- First gear of a motor-driven throttle; it passes the motor's torque to a plastic wheel.
- Motor shaft: 3.175 mm across, ending 7.3 mm from the motor's front face. A straight knurl, 3.25 mm across, covers 1.5 to 6.0 mm from that face.
- Wheel: 58 teeth, module 0.7, 20° pressure angle, shift -0.3, axis 24.5 mm away, 2.3 to 6.5 mm from the motor's face.
- Ratio 58:12.
- Torque up to 120 N mm at stall, in both directions, up to 5,000 rpm.
- Greased, -40 to 120 °C.
- 100,000 needed each year.

Twelve teeth of module 0.7 give a pitch radius of 4.2 mm, so stall puts 120 / 4.2 = 29 N on a tooth. Each tooth here meets the wheel nearly five times as often as a wheel tooth does, so the pinion is steel.

Pressing and sintering suits it. The gear has one outline along its whole length, and the die forms the teeth without cutting. A core rod forms the bore in the same stroke, and a sizing press brings it to 3.16 mm after sintering; a drill could cut 0.05 mm oversize and lose over half of the grip on the knurl.

A 12-tooth gear at 20° would be undercut. A shift of +0.3 prevents that, and with the wheel's -0.3 the centre distance stays 24.5 mm.

The 3.16 mm bore presses onto the 3.25 mm knurl, which carries the torque without a key. Between bore and tooth root 1.85 mm of steel remains. The gear is 6 mm long, from 1 to 7 mm off the motor's face, and overlaps the wheel on both sides.

The model, in CadQuery:

```python
"""Pinion. Its axis is y; the motor's front face lies at y = 51, and the shaft points to +y."""

import math
import cadquery as cq

FAST = (0.7, 12, 58)
SHIFT = 0.3
BACKLASH = 0.12
PINION_Y = 52
PINION_TOP = 58
PINION_BORE = 3.16


def fore(y):
    """Sketch plane (x, z) at height y that faces -y, toward the motor."""
    return cq.Workplane("XZ", origin=(0, y, 0))


def polar(r, angle):
    return r * math.cos(math.radians(angle)), r * math.sin(math.radians(angle))


def teeth(plane, module, count, shift, first=0):
    """Outline of a 20 degree involute gear with round roots and a tooth at the angle `first`."""
    pitch, pressure, step = module * count / 2, math.radians(20), 360 / count
    base, root, tip = pitch * math.cos(pressure), pitch + module * (shift - 1.4), pitch + module * (shift + 1)
    involute = lambda a: math.tan(a) - a
    half = (math.pi / 2 + 2 * shift * math.tan(pressure) - BACKLASH) / count + involute(pressure)
    foot = max(base, root + 0.2 * module)
    flank = [(r, math.degrees(half - involute(math.acos(base / r)))) for r in (foot, (2 * foot + tip) / 3, tip)]
    gear = plane.moveTo(*polar(foot, first - flank[0][1]))
    for a in (first + k * step for k in range(count)):
        up, down = ([polar(r, a + side * w) for r, w in flank] for side in (-1, 1))
        gear = (
            gear.threePointArc(up[1], up[2])
            .lineTo(*down[2])
            .threePointArc(down[1], down[0])
            .threePointArc(polar(root, a + step / 2), polar(foot, a + step - flank[0][1]))
        )
    return gear.close()


gear = (
    teeth(fore(PINION_TOP), FAST[0], FAST[1], SHIFT, 180)
    .moveTo(0, 0)
    .circle(PINION_BORE / 2)
    .extrude(PINION_TOP - PINION_Y)
)

result = gear
```
